Front half of a 250 g talking astronaut toy. Datum: middle of the base; z up; parting plane y = 0, front negative; places are (x, z) in mm.

- Rear half: six 2.6 x 8 screws at (±32, 150), (±48.5, 77), (±29, 15.4).
- Visor hooks: (±51.5, 134.5) and (±54.2, 86), catching at y -5. Their tabs pass the frame in hoods of the eye mask, 1.1 thick.
- Eye unit: 2 mm screws at (±45, 108), y -27.
- Main board: 2 mm screws at (±20, 14.5) and (±20, 47.5), y -18.2.
- Keys round (0, 31): one of 9.8 diameter, four between radii 6.9 and 13.2; their frame has 2 mm holes at (±21.8, 31) and (0, 52.8), front face at y -22.
- Microphone boot, 8 diameter: (0, 13.1), ending at y -28.2 when free, to be squeezed by 0.6 to y -27.6.
- Ear caps: 30.6 diameter, flange 34 x 1.3 at x ±66, z 107.7, notched 2 wide at the front.
- Loop foot: 32 x 12 at z 161.5; its cord, 5.6 thick, passes the crown near x ±10.
- Base cap: neck 70.6 x 53.2, flange above z 9.2.
- Cell: 18.6 diameter, 69 long, along x at y 0, z 30, with a 5 mm foam pad on each end, squeezed to 3.7.
- Leads: flat ribbons of 3, 2 and 4 cores at 1.25 pitch, going up at x -18.2, -13.5 and 15.5, gripped at z 58.5.

Pulls of 90 N on visor, caps and loop; drops from 0.85 m. 50,000 a year.

Nearly everything mounts from behind or from the front, so I draw the whole part along y: ABS, injection moulded, 2 mm wall, 0.6 degrees of draft. Ear grooves and the loop and base openings are cut by the parting plane, so they release without slides.

Most ribs are 0.95 at the free edge, about half the wall, to limit sink on the visible side. The draft thickens them toward the front: those under the crown reach 1.33 at the visor frame, two thirds of the wall. The combs for the leads are the deepest: 1.15 at the free edge and about 23 deep, they reach 1.15 + 2 x 23 x tan 0.6° = 1.63 under the chin, four fifths of the wall. So some sink can show on crown and chin and must be looked for on the first mouldings. The six screw bosses are 5.2 across, tied to the wall by ribs, and stand 3 mm past the parting to centre the rear half. A tongue 0.9 thick and 1.5 high, thinned at its tip, then closes the seam.

Behind the visor a frame stays round a large window for the eye unit. Each hook catches on three ribs, which mould cleanly where a solid block would sink. Key windows leave 0.25 a side, with short guide ribs between the arc keys against tilting. Three stepped pegs set the key frame's height. The microphone gets a flat seat, with a 1.5 mm hole to the outside.

The model, in build123d:

```python
"""Front shell."""

import math
from functools import cache
from build123d import *

SIDES = (1, -1)
WALL, DRAFT, RIB = 2.0, 0.6, 0.95
PLAY = 0.2  # between two mouldings, each good to 0.1
LEAD_IN = 0.5
HEAD = [(0, 167), (20, 165), (40, 157), (55, 141.5), (63, 122), (65, 103), (62, 83), (53.5, 67), (34, 55), (0, 50)]
HEAD_WIDTH, HEAD_DEPTH = 130, 100
EAR_Z, EAR_R, EAR_X, EAR_ROOT_X, EAR_CROWN, EAR_FLARE, EAR_EDGE, EAR_BLEND = 107.7, 20, 68.3, 50, 1.7, 8, 4, 4
EAR_HOLE_R, EAR_GROOVE_R, EAR_GROOVE_X, EAR_GROOVE, EAR_LEAN = 15.4, 17.2, 66, 1.5, 0.15  # groove for the cap
EAR_KEY = (1.6, 0.8)  # a key in the groove that keeps the cap from turning
SEAM_Z, SEAM_A, SEAM_B = 7, 38, 29.3
TORSO = [(3, 35.6, 27.3), (SEAM_Z, SEAM_A, SEAM_B), (14, 40.7, 31.4), (24, 41.8, 32.2), (35, 41.4, 31.4), (46, 40.3, 29.3), (57, 39.3, 25.8), (64, 38.7, 23)]
SHOULDER, SHOULDER_R, SHOULDER_BLEND = (43.3, 44.3), 12.5, 5
HAND, HAND_R, HAND_FLARE, HAND_CUFF, HAND_BLEND = (47.2, 27.3), 10.3, 16, 14, 2
NECK_BLEND = 1.5
TONGUE, TONGUE_H, LIP_PLAY = (1.0, 1.9), 1.5, 0.1
LIP_RUNS = [(17, 62, 131, 170), (30, 64, 42, 85), (44, 64, 15, 43), (30, 41, 12, 18)]  # x0, x1, z0, z1 on each side
SHELL_SCREWS = [(32, 150), (48.5, 77), (29, 15.4)]
SHELL_PILOT_DEPTHS = [15, 15, 12, 12, 17, 17]
SHELL_BOSS = 5.2
SHELL_PILOT = 2.1
SPIGOT = 3  # each screw boss enters the rear half this far, and centres it before the tongue goes in
SMALL_BOSS = 4.2
SMALL_PILOT = 1.6
VISOR_EDGE = [(-24, 175), (-14, 139), (-29.5, 103), (-8.5, 70), (-34, 61), (-70, 56)]
VISOR_ROUNDS = [40, 24, 8, 50]
MASK_WALL = 1.1
FRAME = 10
TABS = [(51.5, 134.5, 25), (54.2, 86, 0)]  # x, z of the outer face and the angle it looks out at
TAB_W = 8
TAB_T = 1.8
TAB_ROOT_Y = -24
CATCH_Y = -5
BARB = 0.9
TAB_ROOM = TAB_T + BARB  # inward from a tab's outer face, so that it can bend
EYE_Z = 108
BAFFLE_Y = -27
BAFFLE_SCREW_X = 45
LOOP_Z, LOOP_R, LOOP_CORD, LOOP_LEG_R = 175, 12.2, 2.8, 24
LOOP_FOOT, LOOP_FOOT_Z, LOOP_RIB_X = (32, 12), 161.5, 5
KEY_Z = 31
KEY_R = 13.2
KEY_INNER_R = 6.9
CENTRE_R = 4.9
KEY_WEB = 2.2
KEY_PLAY = 0.25
KEY_TURN = 45
KEY_WALL = 1.0
GUIDE_R = 12
GUIDE = (5, 1.2)
RING_T = 1.2
RING_LIFT = 2.6
PEG_R, PEG, PEG_POST, PEG_ANGLES = 21.8, 2, 3.6, (0, 90, 180)
SWITCH_H = 5
MIC_HOLE, MIC_HOLE_Z, MIC_CHAMFER_Y = 1.5, 10.6, -30.1
MIC = (6, 2.2)
MIC_Z = 13.1
MIC_SEAT_Y = -27.6
BOOT = 8
MAIN_Y = -18.2
MAIN_SCREWS = [(sx * 20, sz * 16.5) for sx in SIDES for sz in SIDES]
SUPPLY_OUT = (15.5, 9.5)
SPEAKER_OUT = (-13.5, 20)
KEY_BACK = SWITCH_H - MAIN_Y
PIN_PITCH = 1.25
CORES = {"cell": {"VBAT": "red", "GND": "black", "NTC": "yellow"}, "supply": {"VSYS": "red", "GND": "black", "CHARGING": "white", "FULL": "green"},
         "speaker": {"SPK_P": "red", "SPK_N": "black"}, "eyes": {"VSYS": "red", "UPPER": "blue", "LOWER": "white"}}
COMB_SLOT = (0.8, 4)
COMB_TOOTH = 2
NECK_COMB_Y, NECK_COMB_Z, NECK_SLOTS = -4, 58.5, {"eyes": -18.2, "speaker": SPEAKER_OUT[0], "supply": SUPPLY_OUT[0]}
CELL_D = 18.6
CELL_L = 69
CELL_Z = 30
PAD_T = 5
PAD_SQUEEZE = 1.3
CRADLE_Y, END_X = (size / 2 + PAD_T - PAD_SQUEEZE for size in (CELL_D, CELL_L))
END_WALL = (1.8, 16)
FLOOR_Z = 8.7
FLOOR_HOLE = 2.5


def tan(degrees):
    return math.tan(math.radians(degrees))


def polar(r, degrees):
    return r * math.cos(math.radians(degrees)), r * math.sin(math.radians(degrees))


def at_y(y):
    """The plane at that depth, facing the user, with x and z as its axes."""
    return Plane.XZ.offset(-y)


def both(spots):
    return [(s * x, z) for x, z in spots for s in SIDES]


def post(x, z, d, y0, y1, draft=DRAFT):
    """A boss or core pin along y: d across at y0, growing by the draft toward y1."""
    length, plane = abs(y1 - y0), Plane((x, y0, z), (1, 0, 0), (0, y1 - y0, 0))
    return Solid.make_cone(d / 2, d / 2 + length * tan(draft), length, plane) if draft else Solid.make_cylinder(d / 2, length, plane)


def pilot(x, z, d, y0, y1):
    """The core pin of a screw's pilot hole, with a lead-in at its mouth y0."""
    depth = abs(y1 - y0)
    with BuildPart() as pin:
        with BuildSketch(Plane.XZ):
            Polygon((0, -1), (d / 2 + 0.3, -1), (d / 2 + 0.3, 0), (d / 2, 0.4), (d / 2 - depth * tan(DRAFT), depth), (0, depth), align=None)
        revolve(axis=Axis.Z)
    return Location(Plane((x, y0, z), (1, 0, 0), (0, y1 - y0, 0))) * pin.solid()


def spigot(x, z, d, length, flare):
    """A drafted pin that stands behind the parting, d across at its end. flare: a lead-in round its root, or if negative a chamfer on its end."""
    r, root = d / 2, d / 2 + length * tan(DRAFT)
    side = [(root + flare, 0), (root, flare), (r, length)] if flare > 0 else [(root, 0), (r, length + flare), (r + flare, length)]
    with BuildPart() as pin:
        with BuildSketch(Plane.XZ):
            Polygon((0, 0), *side, (0, length), align=None)
        revolve(axis=Axis.Z)
    return backward(x, 0, z) * pin.solid()


def drafted(x, z, w, h, y0, y1, outline=Rectangle, angle=0, draft=DRAFT):
    """A rib or pocket along y: w by h at y0, growing by the draft toward y1."""
    with BuildPart() as block:
        for y in (y0, y1):
            grow = 2 * abs(y - y0) * tan(draft)
            with BuildSketch(at_y(y)), Locations(Location((x, z), angle)):
                outline(w + grow, h + grow)
        loft(ruled=True)
    return block.solid()


def comb(slots, z, tip, root):
    """A level rib from y = root to y = tip. slots: (x, cores) for each ribbon that it grips."""
    widths = [(x, COMB_SLOT[0] + (cores - 1) * PIN_PITCH) for x, cores in slots]
    left, right = min(x - w / 2 for x, w in widths) - COMB_TOOTH, max(x + w / 2 for x, w in widths) + COMB_TOOTH
    inward = math.copysign(1, root - tip)
    with BuildPart() as rib:
        add(drafted((left + right) / 2, z, right - left, RIB + 0.2, tip, root))
        for x, w in widths:
            add([drafted(x, z, w, 3, tip + inward * COMB_SLOT[1], tip - inward), drafted(x, z, w, 3, tip + inward * LEAD_IN, tip - inward * LEAD_IN, draft=45)], mode=Mode.SUBTRACT)
    return rib.solid()


def turned(outline, x, z, way):
    """The front half of an outline turned about an axis through (x, 0, z) that runs along way (x, z)."""
    axis = Vector(way[0], 0, way[1])
    plane = Plane((x, 0, z), axis, (0, -1, 0))
    return Solid.revolve(plane * outline, 180, Axis(plane.origin, axis))


@cache
def head(inset=0.0):
    ends = [Vector(1, 0, 0), Vector(-1, 0, 0)]
    line = Edge.make_spline([Vector(r, 0, z) for r, z in HEAD], ends)
    line = Edge.make_spline([line @ (k / 24) + (line % (k / 24)).cross(Vector(0, -inset, 0)) for k in range(25)], ends)
    flatten = Matrix([[1, 0, 0, 0], [0, (HEAD_DEPTH - 2 * inset) / (HEAD_WIDTH - 2 * inset), 0, 0], [0, 0, 1, 0]])
    dome = Face.revolve(line, 180, -Axis.Z).transform_geometry(flatten)
    return Solid(Shell([dome, Face(Wire([e for e in dome.edges() if e.length > 1]))])).fix()


@cache
def torso(inset=0.0):
    with BuildPart() as barrel:
        for k, (z, a, b) in enumerate(TORSO):
            low, high = TORSO[max(k - 1, 0)], TORSO[min(k + 1, len(TORSO) - 1)]
            da, db = (inset * math.hypot(1, (high[i] - low[i]) / (high[0] - low[0])) for i in (1, 2))
            with BuildSketch(Plane.XY.offset(z)):
                Ellipse(b - db, a - da, rotation=90)
        loft()
        split(bisect_by=Plane.XZ)
    return barrel.solid()


def ears():
    with BuildSketch() as outline:
        Polygon((EAR_ROOT_X, 0), (EAR_X + EAR_CROWN, 0), (EAR_X, EAR_R), (EAR_ROOT_X, EAR_R + (EAR_X - EAR_ROOT_X) * tan(EAR_FLARE)), align=None)
        fillet(outline.vertices().group_by(Axis.Y)[-2], EAR_EDGE)
    return [turned(outline.face(), 0, EAR_Z, (s, 0)) for s in SIDES]


def ear_rooms():
    """The hollow of each ear, with the groove that traps its cap."""
    x0, x1 = EAR_GROOVE_X - EAR_GROOVE / 2, EAR_GROOVE_X + EAR_GROOVE / 2
    back, bore = x0 - EAR_LEAN - KEY_WALL, EAR_R - WALL + (EAR_X - EAR_GROOVE_X) * tan(EAR_FLARE)
    with BuildSketch() as outline:
        Polygon((EAR_ROOT_X, 0), (EAR_X + 4, 0), (EAR_X + 4, EAR_HOLE_R), (x1 + EAR_LEAN, EAR_HOLE_R), (x1, EAR_GROOVE_R), (x0, EAR_GROOVE_R), (x0 - EAR_LEAN, EAR_HOLE_R),
                (back, EAR_HOLE_R), (back - 2 * EAR_LEAN, bore), (EAR_ROOT_X, bore + (EAR_GROOVE_X - EAR_ROOT_X) * tan(EAR_FLARE)), align=None)
    return [turned(outline.face(), 0, EAR_Z, (s, 0)) for s in SIDES]


def shoulders(inset=0.0):
    with BuildSketch() as outline:
        Circle(SHOULDER_R - inset)
        split(bisect_by=Plane.ZX)
    return [turned(outline.face(), s * SHOULDER[0], SHOULDER[1], (s, 0)) for s in SIDES]


def hands(inset=0.0):
    with BuildSketch() as outline:
        with BuildLine():
            fist = CenterArc((0, 0), HAND_R - inset, 90 - HAND_FLARE, 90 + HAND_FLARE)
            cuff = PolarLine(fist @ 0, HAND_CUFF, -HAND_FLARE)
            Polyline(cuff @ 1, ((cuff @ 1).X, 0), fist @ 1)
        make_face()
    return [turned(outline.face(), s * HAND[0], HAND[1], (s * (SHOULDER[0] - HAND[0]), SHOULDER[1] - HAND[1])) for s in SIDES]


def limbs(inset):
    return [torso(inset), head(inset), *shoulders(inset), *hands(inset)]


def level(z):
    """A floor that rises toward the front by the draft."""
    return Plane((0, 0, z), (1, 0, 0), (0, tan(DRAFT), 1))


@cache
def skin():
    with BuildPart() as helmet:
        add([head(), *ears()])
        fillet(helmet.edges(Select.NEW).filter_by(lambda e: e.center().Y < -1), EAR_BLEND)
    with BuildPart() as suit:
        add([torso(), *shoulders()])
        fillet(suit.edges(Select.NEW).filter_by(lambda e: e.center().Y < -1), SHOULDER_BLEND)
        add(hands())
        fillet(suit.edges(Select.NEW).filter_by(lambda e: e.center().Y < -1), HAND_BLEND)
        add(helmet)
        fillet(suit.edges(Select.NEW).filter_by(lambda e: e.center().Y < -1), NECK_BLEND)
        split(bisect_by=level(SEAM_Z))
    return suit.solid()


def loop_cord(r):
    with BuildPart() as cord:
        with BuildSketch(Plane.XY.offset(LOOP_Z)), Locations((LOOP_R, 0)):
            Circle(r)
        revolve(axis=Axis((0, 0, LOOP_Z), (0, -1, 0)), revolution_arc=180)
        for s in SIDES:
            with BuildSketch(Plane.XY.offset(LOOP_Z)), Locations((s * LOOP_R, 0)):
                Circle(r)
            revolve(axis=Axis((s * (LOOP_R - LOOP_LEG_R), 0, LOOP_Z), (0, s, 0)), revolution_arc=45)
        split(bisect_by=Plane.XY.offset(LOOP_FOOT_Z + 1))
    return cord.solid()


def end_walls():
    """A flat wall across each arm, with a lead-in, for the pad on that end of the cell"""
    depth = CELL_D / 2 + 3
    with BuildPart() as wall:
        with BuildSketch(Plane.XY.offset(CELL_Z)):
            Polygon((END_X + PAD_SQUEEZE, 0), (END_X, -3 * LEAD_IN), (END_X - depth * tan(DRAFT), -depth),
                    (END_X + END_WALL[0] + depth * tan(DRAFT), -depth), (END_X + END_WALL[0], 0), align=None)
        extrude(amount=END_WALL[1], both=True)
        add(drafted(END_X, CELL_Z, 10, END_WALL[1], 1, -depth - 1), mode=Mode.INTERSECT)
        mirror(about=Plane.YZ)
    return wall.solids()


@cache
def hollow():
    """The room in the front half, with the openings for base cap, ear caps and loop."""
    with BuildPart() as opening:
        with BuildSketch(Plane.XY.offset(SEAM_Z - 3)):
            Ellipse(SEAM_B - FLOOR_HOLE, SEAM_A - FLOOR_HOLE, rotation=90)
        extrude(amount=FLOOR_Z - SEAM_Z + 4)
        add(loop_cord(LOOP_CORD + LIP_PLAY))
        split(bisect_by=Plane.XZ)
    with BuildPart() as room:
        add(limbs(WALL))
        split(bisect_by=level(FLOOR_Z))
        add(ear_rooms())
        add(opening)
        add(end_walls(), mode=Mode.SUBTRACT)
    return room.solid()


def lip(outer, inner, height, longer=0.0):
    """A band between two depths of the wall, standing behind the parting as the tongue does. longer: added at each end of its runs."""
    with BuildSketch(Plane.XZ) as band:
        for inset, mode in ((outer, Mode.ADD), (inner, Mode.SUBTRACT)):
            for body in limbs(inset):
                add([Plane.XZ.to_local_coords(face) for face in body.faces().filter_by(Plane.XZ)], mode=mode)
        with BuildSketch(mode=Mode.INTERSECT):
            for x0, x1, z0, z1 in LIP_RUNS:
                with Locations(both([((x0 + x1) / 2, (z0 + z1) / 2)])):
                    Rectangle(x1 - x0 + 2 * longer, z1 - z0 + 2 * longer)
    return [Solid.extrude(face, (0, height, 0)) for face in band.sketch.faces()]


@cache
def visor_zone(grow=0.0):
    """All that lies in front of the visor's edge; grow moves that edge back."""
    with BuildPart() as zone:
        with BuildSketch(Plane.YZ) as side:
            Polygon(*VISOR_EDGE, (VISOR_EDGE[-1][0], VISOR_EDGE[0][1]), align=None)
            for spot, r in zip(VISOR_EDGE[1:], VISOR_ROUNDS):
                fillet(side.vertices().sort_by_distance((*spot, 0))[0], r)
            if grow:
                offset(amount=grow)
        extrude(amount=HEAD_WIDTH, both=True)
    return zone.solid()


def tab_places():
    """For each visor tab: x points outward from its outer face, y to the back."""
    return [Location((s * x, 0, z), (0, -90 + s * (90 - angle), 0)) for x, z, angle in TABS for s in SIDES]


def at_tabs(*solids):
    return [place * solid for place in tab_places() for solid in solids]


def key_outline(inset=0.0):
    """The arc key between the +x and +y webs."""
    with BuildSketch() as key:
        Circle(KEY_R - inset)
        Circle(KEY_INNER_R + inset, mode=Mode.SUBTRACT)
        with Locations((KEY_WEB / 2 + inset, KEY_WEB / 2 + inset)):
            Rectangle(KEY_R, KEY_R, align=Align.MIN, mode=Mode.INTERSECT)
        fillet(key.vertices(), max(0.8 - inset, 0.3))
    return key.face()


KEYS = Location(Plane.XZ) * Location((0, KEY_Z, 0), (0, 0, KEY_TURN))


def loop_ribs():
    """Two ribs of the front half that carry the loop's foot."""
    with BuildPart() as ribs:
        add([drafted(s * LOOP_RIB_X, LOOP_FOOT_Z + 2, RIB, 10, 0, -24) for s in SIDES])
        add(drafted(0, LOOP_FOOT_Z + 5, LOOP_FOOT[0], 10, -LOOP_FOOT[1] / 2 - LIP_PLAY, 1), mode=Mode.SUBTRACT)
    return ribs.solids()


@cache
def front_outside():
    with BuildPart() as form:
        add(skin())
        add(visor_zone(PLAY), mode=Mode.SUBTRACT)  # the visor goes in by this much more, so that its hooks drop
        add([post(s * BAFFLE_SCREW_X, EYE_Z, SMALL_BOSS + 0.4, BAFFLE_Y, BAFFLE_Y + 3) for s in SIDES])
        add(post(0, MIC_HOLE_Z, MIC_HOLE, MIC_CHAMFER_Y, MIC_CHAMFER_Y - 2, 35), mode=Mode.SUBTRACT)
    return form.solid()


@cache
def front_inside():
    with BuildPart() as window:
        add(head(FRAME))
        add(visor_zone(-4), mode=Mode.SUBTRACT)
    with BuildPart() as room:
        # the frame behind the visor, and its window
        add(hollow())
        add(visor_zone(WALL), mode=Mode.SUBTRACT)
        add(window)
        # bosses for the shell screws, each tied to the wall
        for x, z in both(SHELL_SCREWS):
            outward = math.degrees(math.atan2(z - EYE_Z, x)) if z > SHOULDER[1] else 90 - math.copysign(90, x)
            dx, dz = polar(7, outward)
            add([post(x, z, SHELL_BOSS, 0, -26), drafted(x + dx, z + dz, 14, RIB, -3, -26, angle=outward)], mode=Mode.SUBTRACT)
        add([pilot(x, z, SHELL_PILOT, SPIGOT, -depth) for (x, z), depth in zip(both(SHELL_SCREWS), SHELL_PILOT_DEPTHS)])
        # catches and slots for the visor's tabs
        add(at_tabs(*(drafted(3, k * TAB_W / 3, 8, RIB, CATCH_Y, TAB_ROOT_Y) for k in (-1, 0, 1))), mode=Mode.SUBTRACT)
        slot = TAB_ROOM + MASK_WALL + 0.4
        add(at_tabs(drafted(-slot / 2, 0, slot, TAB_W + 2 * MASK_WALL + 1.1, TAB_ROOT_Y, -1)))
        # bosses for the eye baffle
        add([post(s * BAFFLE_SCREW_X, EYE_Z, SMALL_BOSS, BAFFLE_Y + 7, BAFFLE_Y + 1.5) for s in SIDES], mode=Mode.SUBTRACT)
        add([post(s * BAFFLE_SCREW_X, EYE_Z, SMALL_PILOT - 0.1, BAFFLE_Y - 1, BAFFLE_Y + 8) for s in SIDES])
        # ribs for the loop, keys for the ear caps and combs for the leads
        add(loop_ribs(), mode=Mode.SUBTRACT)
        add([drafted(s * EAR_GROOVE_X, EAR_Z, EAR_GROOVE + 1, EAR_KEY[0], EAR_KEY[1] - EAR_GROOVE_R, -EAR_GROOVE_R - 0.5) for s in SIDES], mode=Mode.SUBTRACT)
        add([comb([(x, len(CORES[name])) for name, x in NECK_SLOTS.items() if x * s > 0], NECK_COMB_Z, NECK_COMB_Y, -34) for s in SIDES], mode=Mode.SUBTRACT)
        # main board bosses, key pegs and the microphone's seat
        add([post(x, KEY_Z + z, SMALL_BOSS, MAIN_Y, -32) for x, z in MAIN_SCREWS], mode=Mode.SUBTRACT)
        add([pilot(x, KEY_Z + z, SMALL_PILOT, MAIN_Y, MAIN_Y - 5.1) for x, z in MAIN_SCREWS])
        seat = MAIN_Y - RING_LIFT - RING_T
        for x, z in (polar(PEG_R, a) for a in PEG_ANGLES):
            add([post(x, KEY_Z + z, PEG_POST, seat, -32), post(x, KEY_Z + z, PEG - 0.3, seat + 2.8, seat - 1, 2)], mode=Mode.SUBTRACT)
        add(post(0, MIC_Z, BOOT + 1, MIC_SEAT_Y, -32), mode=Mode.SUBTRACT)
        add([post(0, MIC_Z, MIC[0] - 0.6, MIC_SEAT_Y - 1.2, MIC_SEAT_Y + 1), post(0, MIC_HOLE_Z, MIC_HOLE, MIC_CHAMFER_Y, MIC_SEAT_Y, 0)])
        # ribs that keep the arc keys from tilting, and windows for the five keys
        for angle in range(KEY_TURN, 360, 90):
            x, z = polar(GUIDE_R, angle)
            add(drafted(x, KEY_Z + z, *GUIDE, -KEY_BACK - PLAY, -34, angle=angle), mode=Mode.SUBTRACT)
        with BuildSketch(Plane(KEYS).offset(KEY_BACK + 3)):
            Circle(CENTRE_R + KEY_PLAY)
            with PolarLocations(0, 4):
                add(key_outline(-KEY_PLAY))
        extrude(amount=8)
    return room.part


@cache
def tongue():
    """It is thinner at its tip, as a lead-in."""
    with BuildPart() as band:
        add(lip(*TONGUE, TONGUE_H))
        rim = band.edges().filter_by(lambda e: e.bounding_box().min.Y > TONGUE_H - 0.01)
        inner = lip(TONGUE[0] + 0.05, WALL, TONGUE_H, 0.1)
        chamfer(rim.filter_by(lambda e: not any(body.is_inside(e @ 0.5) for body in inner)), 0.3)
    return band.solids()


def spigots():
    return [spigot(x, z, SHELL_BOSS - 2 * SPIGOT * tan(DRAFT), SPIGOT, -0.3) for x, z in both(SHELL_SCREWS)]


def backward(x, y, z):
    """A place whose z points to the back; its y stays up."""
    return Location((x, y, z), (90, 180, 0))


with BuildPart() as shell:
    add(front_outside())
    add(spigots())
    add(front_inside(), mode=Mode.SUBTRACT)
    add(tongue())

result = shell.part
```
